An M8 inductive switch, pushed up from below to the shoulder that ends an 8.2 mm bore in a gripper's body, has to be held against vibration without harm to its thread, and be replaceable from outside. The bore's axis is the datum; it stands 110 mm from the gripper's centre, inside an upright channel 16 mm wide that opens through the round outer wall of 120 mm radius, and the bore continues down the channel's inner wall as a shallow groove. Two M4 threads in the outer wall lie 15 mm either side of the channel's middle and 10 mm below an overhanging head of 145 mm radius, which this part must stay under; 300 are needed a year, in workshop dust.

The switch is light, so this is a small bracket. It is milled from 6061-T6 bar on a holding foot and anodised black.

The block is 42 mm wide and 18 mm high, so with its screws at mid-height it ends 1 mm below the head. Its back is cut to the wall's 120 mm radius, and its face stands at 127 mm, well inside the overhang. Two countersunk M4 screws fix it without protruding.

A tongue 9 mm wide reaches through the channel to 2 mm from the switch's axis. Its end is hollowed to 8.2 mm, in line with the bore above, so it guides the switch as it slides up.

An M4 thread runs through the middle of the tongue. A set screw with a nylon tip presses the switch into the groove behind it and spares its thread. Slackening that one screw frees the switch.

The part in FreeCAD (millimetres):

```python
"""Sensor holder."""

import FreeCAD as App
import Part
from FreeCAD import Vector

MOUTH = 0.3
CLEAR = {3: 3.4, 4: 4.5, 8: 9, 12: 13, 16: 17.5}  # clearance holes
SINK_D = {3: 6.8, 4: 9}  # countersinks for ISO 10642
BARREL_D = 240
SENSOR_R, SENSOR_HOLE_D = 110, 8.2  # for flush M8x1 inductive switches with a range of 1.5 or 2, under the front jaws
HOLDER_W = 42
HOLDER_H = 18
HOLDER_R = 127
HOLDER_SCREW_Y = 15
TONGUE_W, TONGUE_R, HOLDER_CORNER = 9, 112, 3.5


def holder_body():
    """From the switch's axis. Screwed home, the tongue's seat continues the switch's hole, so that the switch slides up to its shoulder."""
    left, length = TONGUE_R - SENSOR_R, HOLDER_R - TONGUE_R
    body = Part.makeBox(length, HOLDER_W, HOLDER_H, Vector(left, -HOLDER_W / 2, 0))
    body = body.cut(Part.makeCylinder(BARREL_D / 2, HOLDER_H, Vector(-SENSOR_R, 0, 0)))
    tongue = Part.makeBox(length, TONGUE_W, HOLDER_H, Vector(left, -TONGUE_W / 2, 0))
    body = body.fuse(tongue).removeSplitter()

    def upright_edges():
        return [(e, e.CenterOfMass) for e in body.Edges if abs(e.CenterOfMass.z - HOLDER_H / 2) < 0.01]

    body = body.makeFillet(HOLDER_CORNER, [e for e, c in upright_edges() if abs(abs(c.y) - TONGUE_W / 2) < 0.01 and TONGUE_R + 1 < c.x + SENSOR_R < HOLDER_R - 1])
    body = body.makeChamfer(1, [e for e, c in upright_edges() if abs(c.x + SENSOR_R - HOLDER_R) < 0.01 and abs(c.y) > TONGUE_W])
    return body.cut(Part.makeCylinder(SENSOR_HOLE_D / 2, HOLDER_H))


def hole(d, mouth_d, y):
    """A hole that runs in from the outer face, with a 90 degree cone at its mouth."""
    depth = HOLDER_R - SENSOR_R
    start, inward = Vector(depth, y, HOLDER_H / 2), Vector(-1, 0, 0)
    bore = Part.makeCylinder(d / 2, depth, start, inward)
    return bore.fuse(Part.makeCone(mouth_d / 2, d / 2, (mouth_d - d) / 2, start, inward))


holder = holder_body()
for y in (-HOLDER_SCREW_Y, HOLDER_SCREW_Y):
    holder = holder.cut(hole(CLEAR[4], SINK_D[4], y))
holder = holder.cut(hole(4, 4 + 2 * MOUTH, 0))

result = holder
Part.show(result)
```
